A glass vial stands in this part while a bench press crimps its cap from above, up to 30 times a minute. It must centre ISO 8362-1 vials 6R and 8R, body 22 mm, under the press. Users will swap it for a nest of another diameter, and that must not need realignment.

It sits on a sprung platform 90 mm square with 15 mm corner radii. On the crimping axis the platform has an open 30 mm bore, 8 mm deep, and round it four M5 threads on a 60 mm square. With the head raised at its lowest setting, the jaws hang 12 mm above the platform's top face.

The vial normally presses down with 50 N at most. If the pedal is pressed with the head set too low, the steel jaws can land here with up to 1,319 N. It is wiped with 70% ethanol at 5 to 40 °C. Make 500 a year.

Glass is set down here all day, so I want a material softer than glass that stands ethanol: acetal. I mill it, because the same blank can then be bored for other vials.

A 29.9 mm plug, 3 mm long, drops into the platform's 30 mm bore. With 0.1 mm of play, any nest comes up within 0.05 mm of the axis.

The cup is 22.5 mm across, so a 22 mm vial drops in under its own weight. It is 8 mm deep, and a 0.6 mm chamfer opens the mouth to 23.7 mm. The body is 10 mm thick, which keeps it 2 mm below the raised jaws. Only 2 mm of that lies under the cup, over an open bore, but the plug brings the floor to 5 mm.

The M5 heads sit in counterbores 5.5 mm deep, 0.5 mm below the surface. Jaws driven onto the top face may dent it. I accept that, as four screws release the nest.

The part in CadQuery (millimetres):

```python
"""Nest."""

import cadquery as cq

CLEARANCE = {4: 4.5, 5: 5.5, 8: 9}
COUNTERBORE = {4: 8, 5: 10, 8: 14}
PLATFORM_SIDE = 90
NEST_T = 10
PLATFORM_R = 15
PLATFORM_GRID = 60
NEST_D, NEST_DEPTH, NEST_LEAD = 22.5, 8, 0.6  # ISO 8362-1 vials 6R and 8R, body 22; other vials take a nest of their own
REGISTER_D, REGISTER_H, REGISTER_PLAY = 30, 3, 0.1  # centres the nest in the platform


def counterbored(body, m):
    return body.cboreHole(CLEARANCE[m], COUNTERBORE[m], m + 0.5)


nest = (
    cq.Workplane("XY")
    .box(PLATFORM_SIDE, PLATFORM_SIDE, NEST_T, centered=(True, True, False))
    .edges("|Z")
    .fillet(PLATFORM_R)
    .faces("<Z")
    .workplane()
    .circle((REGISTER_D - REGISTER_PLAY) / 2)
    .extrude(REGISTER_H)
)
nest = counterbored(nest.faces(">Z").workplane().rarray(PLATFORM_GRID, PLATFORM_GRID, 2, 2), 5)
nest = (
    nest.faces(">Z")
    .workplane()
    .hole(NEST_D, NEST_DEPTH)
    .edges(cq.selectors.NearestToPointSelector((0, 0, NEST_T)))
    .chamfer(NEST_LEAD)
)

result = nest
```
